A telegraph relay's battery circuit is opened and closed with a tapered metal plug, pushed in between two metal blocks on the side of a wooden base. This is the block that takes the battery's wire.

Datum: the plug's axis at the blocks' top face, with y along the base.
- The plug tapers 1:10 and measures 4.5 mm across at the top face.
- The other block ends at y = -0.5 mm. The gap must be 0.8 to 1.5 mm.
- Wood screws of 2.5 mm enter the base at y = 5.3 and 17.8 mm, 4.25 mm below the top face.
- The base's side offers 16 mm of height below the top face.
- A battery wire of 0.5 to 1.5 mm is clamped on top by an M4 screw.
- Pushing the plug with 50 N spreads the blocks with about 80 N.
- 12 V, 0.5 A; 200 a year.

Brass bar, 8.5 mm square, conducts well, and milling and drilling suit the number. The block runs from y = 0.5 to 23.8 mm, which leaves a 1 mm gap to its neighbour.

The end facing the gap carries its share of the tapered hole, 4.5 mm at the top and 3.65 mm at the bottom. It wraps about 150° of the plug over the full 8.5 mm, so contact does not hang on one line.

Two 2.7 mm holes, countersunk to 5.5 mm, take the wood screws. The first leaves 1.9 mm of metal beside the socket. The heads centre themselves in the countersinks, so the 80 N spreading force cannot shift the block by the holes' play. The M4 thread stands between them at 12.5 mm and goes right through, which makes it easy to tap.

The model, in CadQuery:

```python
"""Switch block. The origin is on the plug's axis, 4.25 mm below the top face; +x points away from the base."""

import cadquery as cq

M4 = (4, 0.7)
BLOCK = 8.5
BLOCK_HOLE = 2.7
BLOCK_SINK = 5.5
SWITCH_GAP = 1
SWITCH_END = 23.8
SWITCH_HOLES = (5.3, 17.8)
SWITCH_MID = 12.5
SOCKET_D = 4.5
TAPER = 0.1


def block_holes(body, places):
    """Countersunk holes for a block's two wood screws, from its +x face."""
    return (
        body.copyWorkplane(cq.Workplane("YZ", origin=(BLOCK / 2, 0, 0)))
        .pushPoints([(y, 0) for y in places])
        .cskHole(BLOCK_HOLE, BLOCK_SINK, 90)
    )


def socket(d=SOCKET_D, y=0):
    return cq.Workplane(
        obj=cq.Solid.makeCone(
            (d - TAPER * BLOCK) / 2, d / 2, BLOCK, cq.Vector(0, y, -BLOCK / 2)
        )
    )


block = (
    cq.Workplane("XY", origin=(0, (SWITCH_END + SWITCH_GAP / 2) / 2, 0))
    .box(BLOCK, SWITCH_END - SWITCH_GAP / 2, BLOCK)
    .cut(socket())
)
block = block_holes(block, SWITCH_HOLES)
block = block.copyWorkplane(
    cq.Workplane("XY", origin=(0, SWITCH_MID, BLOCK / 2))
).hole(M4[0])

result = block
```
